When a lathe steady rest opens, its slide draws back and a lever on each side must swing the arm open. On closing, a cam alone positions the arm, and the lever must never fight it.

Datum: x from the body's rear face, y from the slide's axis; s is the slide's travel, 0 to 285 mm.
- The lever turns on a hardened 20 mm dowel at (130, 480).
- The slide carries a 50 mm roller at (290 + s, 230).
- The arm turns about (1,080, 450). Its tail carries another 50 mm roller, 390 mm from there, at (729, 279) when open. Its work roller, at (1,650, 519) when open, stays 548 − s from (1,475, 0).

The lever has a gap of 20.5 mm between two steel faces, and the rollers bear on 14.9 mm of its thickness. The pocket ends 60 mm behind the dowel and 65 mm above it; from (200, 545) its roof rises straight to (560, 560) and on to (820, 670). The slide's roller presses with an estimated 4.5 kN at most, still to be tested. Oil mist; 20 a year, the lower ones turned over.

The lever has to pull the arm open yet stay slack while the cam works. It therefore has two working flanks, each with 0.1 mm of play at its roller. The slide's roller runs in a curved slot whose shape follows from the arm's motion. The slot is 52 mm wide for the 50 mm roller, so the idle side has 1.9 mm. The arm's roller moves about 71 mm along the lever as it swings 18°, and a straight flank presses on it.

The plate is 20 mm thick, which leaves 0.25 mm to each neighbouring face. Being flat and alike on both sides, it can be turned over for the lower arm.

The slot's working flank bulges toward the slide's roller, with a radius of about 225 mm at its tightest, so the pair counts as a radius of 25 × 225/250 = 22.5 mm. Contact pressure there is 0.418 × √(4,500 × 206,000/(14.9 × 22.5)) = 695 MPa, so 42CrMo4 is nitrided for a hard surface. The blank is laser-cut from 25 mm plate with stock left on the flanks; these and the 20.08 mm eye are then milled. Both faces are ground flat to 20 mm, as rolled 20 mm plate can be out by more than the 0.5 mm to spare in the gap. A 55 mm rim round the eye fits the pocket.

CAD program (CadQuery, mm):

```python
"""Return lever, drawn about its dowel at mid-thickness; X points to the arm's roller, 18.5 degrees below the brief's x when open."""

import math
import cadquery as cq

X = cq.Vector(1, 0, 0)
PIVOT = cq.Vector(1080, 450, 0)
WORK, OPEN_R, REACH = cq.Vector(1475, 0, 0), 548, 574  # work axis; from it, and from a pivot, to a roller's centre
STROKE = 285
RETURN_R = 390
RETURN_ANGLE = 206
LEVER_AT, CAM_PIN = cq.Vector(130, 480, 0), cq.Vector(290, 230, 0)
LEVER_T = 20
LEVER_RIM = 55
PIN_D = 20
SLOT_W = 52
LIFT_PLAY = 0.1
RETURN_D = 50


def turned(point, angle):
    c, s = math.cos(math.radians(angle)), math.sin(math.radians(angle))
    return cq.Vector(c * point.x - s * point.y, s * point.x + c * point.y, 0)


def polar(radius, angle):
    return turned(X, angle) * radius


def opening(stroke):
    """The angle at a pivot between work axis and roller, with all three rollers on one circle."""
    span = (WORK - PIVOT).Length
    return math.degrees(math.acos((span**2 + REACH**2 - (OPEN_R - stroke) ** 2) / (2 * span * REACH)))


def on_tail(point, stroke):
    return PIVOT + turned(point, opening(stroke) - opening(0))


def beside(path, stroke, left):
    before, here, after = (path(s) for s in (stroke - 0.1, stroke, stroke + 0.1))
    return here + turned((after - before).normalized(), 90) * left


def heading(way):
    return math.degrees(math.atan2(way.y, way.x))


def lever_way(stroke):
    return on_tail(RETURN_PIN, stroke) - LEVER_AT


def on_lever(stroke):
    """Where the slide's roller stands in the lever's own axes."""
    return turned(CAM_PIN + X * stroke - LEVER_AT, -heading(lever_way(stroke)))


RETURN_PIN = polar(RETURN_R, RETURN_ANGLE)


def xy(point):
    return point.x, point.y


def lever_outline():
    corners = [(0, 0), xy(on_lever(0)), xy(on_lever(STROKE)), (lever_way(0).Length - RETURN_D / 2, RETURN_D / 2)]
    return cq.Workplane("XY").polyline(corners).close().offset2D(LEVER_RIM)


def lever_slots():
    """A straight flank presses on the arm's roller; the slide's runs in a curved slot, close to the flank that lifts, so the arm doesn't sag."""
    root, flank = lever_way(STROKE).Length - RETURN_D / 2 - 5, RETURN_D / 2 + LIFT_PLAY
    middle = [beside(on_lever, s, (SLOT_W - RETURN_D) / 2 - LIFT_PLAY) for s in range(-5, STROKE + 10, 5)]
    mouth = (
        cq.Workplane("XY")
        .moveTo(root, on_lever(STROKE).y)
        .lineTo(root, flank - RETURN_D / 2)
        .tangentArcPoint((RETURN_D / 2, RETURN_D / 2))
        .lineTo(root + 3 * LEVER_RIM, flank)
        .lineTo(root + 3 * LEVER_RIM, 0)
        .close()
    )
    slot = cq.Workplane("XY").spline([xy(p) for p in middle]).offset2D(SLOT_W / 2)
    return mouth, slot


lever = lever_outline().extrude(LEVER_T / 2, both=True)
for opening_sketch in lever_slots():
    lever = lever.cut(opening_sketch.extrude(LEVER_T, both=True))
lever = lever.faces(">Z").workplane(origin=(0, 0, 0)).hole(PIN_D + 0.08)  # runs on a bought pin

result = lever
```
